- Holds a sight glass in the side of a helium-filled crankcase, through which a fitter watches the crank.
- Datum: floor of a round recess in the crankcase, 57.4 mm across and 3.5 mm deep.
- Glass: toughened, 40 mm across, 10 mm thick, edges bevelled 0.5 mm, outer face level with the datum. The window behind it is 33 mm.
- An O-ring round the glass's edge seals it in a 44 mm counterbore, open at the datum.
- Four M3 threads, 7.5 mm deep, on a 50 mm circle at 45 degrees.
- Helium at up to 2 MPa pushes glass and O-ring outwards: 3.0 kN.
- Indoor air outside. 600 a year.

The glass and its O-ring are pushed out against this ring with 3.0 kN, so the ring must be stiff and bear on the glass evenly. It is 304 stainless, which needs no paint near the glass, turned from bar.

The outside is 57 mm, centred by the recess. The opening is 33 mm, equal to the window behind, so no view is lost and 3 mm of flat glass is held all round. The ring also covers the O-ring's counterbore.

With bare steel on the glass, a burr or a speck of grit could crack it under pressure. The ring's glass side therefore has a seat 40 mm across and 0.5 mm deep, filled by a flat aramid fibre gasket, 33 mm inside, 39.8 mm outside and 0.5 mm thick. It spreads the glass's share of the force, 2.5 kN, over the glass's flat rim at about 7 MPa. That flat ends at 39 mm, inside the seat, so no steel touches it. The gasket lies flush, so the screws draw the ring down on the crankcase and don't squeeze the glass. The assembly's designer is asked to add the gasket, one to a pump, laid in its seat before the ring goes on.

The force on the glass's edge acts about 7 mm inside the screw circle and tries to twist the ring. It is therefore 6.35 mm thick, 5.85 mm over the gasket, and stands 2.85 mm out of the recess. Each screw takes 760 N, or about 150 MPa in an M3 thread.

A bevel from 39 to 33 mm, 2.5 deep, widens the oblique view. The outer edge is chamfered 0.5 mm.

The part in build123d (millimetres):

```python
"""Glass retainer."""

from math import cos, radians, sin
from build123d import *

M3, M4, M5, M6 = (3, 0.5), (4, 0.7), (5, 0.8), (6, 1)
CLEAR = {M3: 3.4, M4: 4.5, M5: 5.5, M6: 6.6}
EDGE = 0.5
RETAINER_D = 57
RETAINER_T = 6.35
RETAINER_MOUTH = (39, 2.5)
GASKET_SEAT = (40, 0.5)  # an aramid fibre gasket fills it, and keeps the steel off the glass
WINDOW_D = 33
WINDOW_PCD = 50


def polar(radius, angle):
    return radius * cos(radians(angle)), radius * sin(radians(angle))


def circle(pcd, count, start=0, at=(0, 0)):
    """Places on a bolt circle."""
    return [(at[0] + x, at[1] + y) for x, y in (polar(pcd / 2, start + 360 * k / count) for k in range(count))]


CENTRE = [(0, 0)]
WINDOW_SCREWS = circle(WINDOW_PCD, 4, 45)


def turned(*steps, z=0, mode=Mode.ADD):
    """Round steps along +z, each (diameter, length) or a cone (diameter, end diameter, length)."""
    points = [(0, z)]
    for *diameters, length in steps:
        points += [(diameters[0] / 2, z), (diameters[-1] / 2, z + length)]
        z += length
    with BuildSketch(Plane.XZ) as half:
        Polygon(*dict.fromkeys(points), (0, z), align=None)
    revolve(half.sketch, Axis.Z, mode=mode)


def led_out(d, length, edge=EDGE):
    """A step that ends in a chamfer."""
    return (d, length - edge), (d, d - 2 * edge, edge)


def holes(face, places, *steps):
    """Stepped holes into a face, each step (diameter, depth from the face)."""
    with Locations(*[face.location * Pos(*place) for place in places]):
        for d, depth in steps:
            Cylinder(d / 2, depth, align=(Align.CENTER, Align.CENTER, Align.MAX), mode=Mode.SUBTRACT)


def funnels(z, places, bore, mouth, length):
    """Lead-in cones that narrow from z down to a bore."""
    with Locations(*[(x, y, z) for x, y in places]):
        Cone(bore / 2, mouth / 2, length, align=(Align.CENTER, Align.CENTER, Align.MAX), mode=Mode.SUBTRACT)


def top(z):
    return Plane.XY.offset(z)


def under(z):
    """A face that looks down: its y runs against the piece's."""
    return Plane((0, 0, z), (1, 0, 0), (0, 0, -1))


with BuildPart() as p:
    turned(*led_out(RETAINER_D, RETAINER_T))
    Hole(WINDOW_D / 2)
    funnels(RETAINER_T, CENTRE, WINDOW_D, *RETAINER_MOUTH)
    holes(under(0), CENTRE, GASKET_SEAT)
    holes(top(RETAINER_T), WINDOW_SCREWS, (CLEAR[M3], RETAINER_T))

result = p.part
```
